- Driven wheel of a small indoor toy, hidden inside its boot. 200,000 a year.
- Datum: the outer end of the axle's bearing boss (6 mm across), outward positive.
- Axle: steel, with a knurled seat 2.8 mm in diameter from 0.4 to 5.4 mm, where the axle ends. The wheel must stay on it without turning.
- Gearbox cover: its flat face lies at -1.6 mm, a round step on it, 11.6 mm across about the axle, reaches -0.8 mm, and two small bosses on it reach -1.1 mm. Nothing on the wheel may touch them.
- Tyre: a rubber band, 23.8 mm bore unstretched, 5 mm wide and 2.1 mm thick, centred at 3.1 mm. Fitted, it runs at about 28 mm diameter and must not walk off sideways.
- Torque: up to 87 mN m either way, when a slipping clutch lets go.
- The 435 g toy may fall 850 mm.

The torque has to cross a very small seat: 87 mN m at a radius of 1.4 mm is 62 N. A smooth press fit in plastic would creep loose, so the knurl has to bite into the bore. A bore of 2.76 mm would give it only 0.02 mm a side; a moulded bore varies by about ±0.04 mm, so at its widest the knurl would bite nothing and the wheel could turn on the axle. The bore is therefore 2.70 mm, which leaves a bite of 0.05 mm a side, and 0.03 mm at the widest. The bore is blind. The wheel is pressed on until the axle meets its floor, which sets the position without a gauge and leaves 0.3 mm between hub and bearing boss.

I mould it in ABS. The rim is 24.4 mm across, so the tyre is stretched by 2.5% and grips. It lies in a 5 mm groove between two lips, 0.6 mm high inside and 0.9 mm outside, both below the tread. The groove needs two slides in the mould.

A 1.5 mm web at the outer face joins hub and rim, and the inner side stays open round the bearing boss. The rim's inner edge ends at -0.4 mm, 0.7 mm clear of the cover's bosses.

The part in CadQuery (millimetres):

```python
"""Wheel. Pressed on until the axle meets the floor of its bore. The tyre lies between two lips.
Heights run outward from the middle of the toy; the brief's datum is at 37.4 (BEARING_TO)."""

import cadquery as cq

WHEEL_D = 28
TYRE_T = 1.8
WHEEL_FROM = 37
WHEEL_W = 7
WHEEL_BORE = 2.7  # the axle's knurl, 2.8 across, bites 0.05 into each side
WHEEL_LIP = 1
WHEEL_FLOOR = 1.2
BEARING_TO = 37.4

AXLE_TO = WHEEL_FROM + WHEEL_W - WHEEL_FLOOR
HUB_FROM = BEARING_TO + 0.3
RIM_R = WHEEL_D / 2 - TYRE_T
TYRE_FROM, TYRE_TO = WHEEL_FROM + WHEEL_LIP, WHEEL_FROM + WHEEL_W - WHEEL_LIP

a, b, bore, web = WHEEL_FROM, WHEEL_FROM + WHEEL_W, WHEEL_BORE / 2, WHEEL_FROM + WHEEL_W - 1.5
wheel = (
    cq.Workplane("XZ")
    .polyline([
        (bore + 0.3, HUB_FROM), (2.8, HUB_FROM), (2.9, web), (RIM_R - 1.45, web),
        (RIM_R - 1.3, a), (RIM_R + 0.2, a), (RIM_R + 0.6, a + 0.4), (RIM_R + 0.6, TYRE_FROM - 0.05),
        (RIM_R, TYRE_FROM), (RIM_R, TYRE_TO), (RIM_R + 0.9, TYRE_TO + 0.05), (RIM_R + 0.9, b),
        (0, b), (0, AXLE_TO), (bore, AXLE_TO), (bore, HUB_FROM + 0.3),
    ])
    .close()
    .revolve(360, (0, 0), (0, 1))
)

result = wheel
```
